This piece closes the dry rear end of an underwater thruster's motor housing at 300 m, where the sea presses with 3.02 MPa. Eight a year.

Datum: the housing's rear face.
- Housing: 124 mm outside, with an 82 mm bore 12 mm deep that ends at a bearing plate. Eight M4 threads, 10.5 mm deep, lie on a 111 mm circle.
- Electrical socket, leaving sideways: 1/2-20 UNF stud 13 mm long, 19 mm hexagon, face seal. Its lead is plugged on from inside, with a turn of slack, before closing.
- Vacuum test plug: M8 × 1, 8 mm long, with a face seal.
- Zinc anode: M4 stud, 6 mm long, on the outside.
- Leak probe: M4 stud, 8 mm long, on the inside at the lowest point when the thruster stands with this end down.

The joint must open and reseal many times.

Pressure pushes the cap on with 3.02 × π × 41² = 16 kN, so the screws only hold it in air. It is turned from 6061-T6 bar, which gives spigot and seal groove a common centre.

The spigot is 81.9 mm across and stops 0.3 mm short of the bearing plate. Its groove takes a 2.5 mm O-ring, which seals on the bore however tight the screws are. A 7 mm flange leaves 9 mm of an M4 × 16 screw in the housing.

Behind the flange the body tapers, and the socket stands square to the cone on a 24 mm spot face, midway between two screws. The wall there is thick enough for its stud.

The floor is 16 mm thick for the sake of its holes, as pressure alone causes only 9 MPa. The leak probe's blind hole comes within 3.4 mm of the outside. The hollow inside leaves room for the plugged lead.

The part in CadQuery (millimetres):

```python
"""End cap. The housing's rear face lies at z = -77, and the cap's outside looks toward -z."""

import math
import cadquery as cq


def sin(degrees):
    return math.sin(math.radians(degrees))


def cos(degrees):
    return math.cos(math.radians(degrees))


def ring_of(radius, count, z, start=0):
    """Points evenly spaced on a bolt circle."""
    return [(radius * cos(start + 360 * k / count), radius * sin(start + 360 * k / count), z) for k in range(count)]


COARSE = {3: 0.5, 4: 0.7, 5: 0.8, 6: 1, 8: 1.25, 10: 1.5}
CLEAR = {3: 3.4, 4: 4.5, 5: 5.5, 6: 6.6, 8: 9}
UP = (0, 0, 1)
DOWN = (0, 0, -1)


def plain(at, along, d, depth):
    return at, along, d, depth, 0, 0


def tapped(at, along, size, thread, pitch=None):
    """Tapped over the length thread, and drilled three pitches deeper."""
    pitch = pitch or COARSE[size]
    return at, along, round((size - pitch) * 20) / 20, thread + 3 * pitch, size, thread


PORT_D, PORT_PITCH = 12.7, 1.27  # 1/2-20 UNF bulkhead connector ports
COLLAR_R = 62
JOINT_Z = -77
CAP_SEAT_R = 41
SPIGOT_PLAY = 0.05
GROOVE_W = 3.3
GROOVE_H = 2
END_GROOVE_Z = -73
PLATE_Z = (-65, -59)
END_BOLT_R = 55.5
END_BOLTS = 8
END_FLANGE_Z = -84
END_Z = -119
END_CONE_R, END_FLOOR_Z, BOLT_START = (48.5, 35.5), -103, 22.5  # the socket stands between two screws
NUB_STUD_L = 6
SERVICE_D = 8
SERVICE_PITCH = 1
TEST_PORT_R = 20
END_CAP = [(0, END_Z), (END_CONE_R[1], END_Z, 1.5), (END_CONE_R[0], END_FLANGE_Z), (COLLAR_R, END_FLANGE_Z, 1.5), (COLLAR_R, JOINT_Z, 0.3), (CAP_SEAT_R - SPIGOT_PLAY, JOINT_Z),
           (CAP_SEAT_R - SPIGOT_PLAY, PLATE_Z[0] - 0.3, 1), (34, PLATE_Z[0] - 0.3, 0.5), (34, END_FLANGE_Z), (25, END_FLOOR_Z), (0, END_FLOOR_Z)]
END_CAP_HOLES = ([plain(p, DOWN, CLEAR[4], JOINT_Z - END_FLANGE_Z + 1) for p in ring_of(END_BOLT_R, END_BOLTS, JOINT_Z, BOLT_START)]
                 + [tapped((0, 0, END_Z), UP, 4, NUB_STUD_L + 1.5)])
TEST_PORT = [tapped((-TEST_PORT_R, 0, END_Z), UP, SERVICE_D, END_FLOOR_Z - END_Z + 2, SERVICE_PITCH)]
END_PROBE_HOLES = [tapped((0, 15, END_FLOOR_Z), DOWN, 4, 9.5)]  # a vertical thruster's leak probe stands here, at its lowest point
SOCKET_LEAN, SPOT_D = 20, 24  # the lead leaves square to the cap's cone, from a spot face
SOCKET_WAY, SOCKET_AT = (cos(SOCKET_LEAN), 0, -sin(SOCKET_LEAN)), (39.5, 0, -101)
SOCKET_HOLES = [tapped(SOCKET_AT, tuple(-v for v in SOCKET_WAY), PORT_D, 18, PORT_PITCH)]


def corners(rows):
    """A half section's corners, each chamfer as its two ends."""
    points = []
    for before, here, after in zip(rows[-1:] + rows[:-1], rows, rows[1:] + rows[:1]):
        if len(here) == 2:
            points.append(here)
            continue
        for other in (before, after):
            share = here[2] / math.dist(here[:2], other[:2])
            points.append((here[0] + share * (other[0] - here[0]), here[1] + share * (other[1] - here[1])))
    return points


def turned(rows):
    """The half section on XZ, revolved about Z."""
    return cq.Workplane("XZ").polyline(corners(rows)).close().revolve(360, (0, 0, 0), (0, 1, 0))


def groove(inner, outer, start, width):
    return turned([(inner, start), (outer, start), (outer, start + width), (inner, start + width)])


def drilled_room(d, depth, size, thread):
    """What drill and tap take away, down from z = 0."""
    mouth = (size or d) / 2
    rows = [(0, 0.5), (0, -depth - 0.3 * d), (d / 2, -depth)]
    if size:
        rows += [(d / 2, -thread), (mouth, -thread)]
    rows += [(mouth, 0.5)]
    return turned(rows)


def drill(body, holes):
    for at, along, d, depth, size, thread in holes:
        plane = cq.Plane(origin=at, normal=tuple(-v for v in along))
        body = body.cut(drilled_room(d, depth, size, thread).val().moved(cq.Location(plane)))
    return body


cap = turned(END_CAP).cut(groove(CAP_SEAT_R - GROOVE_H, CAP_SEAT_R, END_GROOVE_Z, GROOVE_W))
spot_face = cq.Workplane(cq.Plane(origin=SOCKET_AT, normal=SOCKET_WAY)).circle(SPOT_D / 2).extrude(5)
cap = cap.cut(spot_face)
cap = drill(cap, END_CAP_HOLES + SOCKET_HOLES + TEST_PORT + END_PROBE_HOLES)

result = cap
```
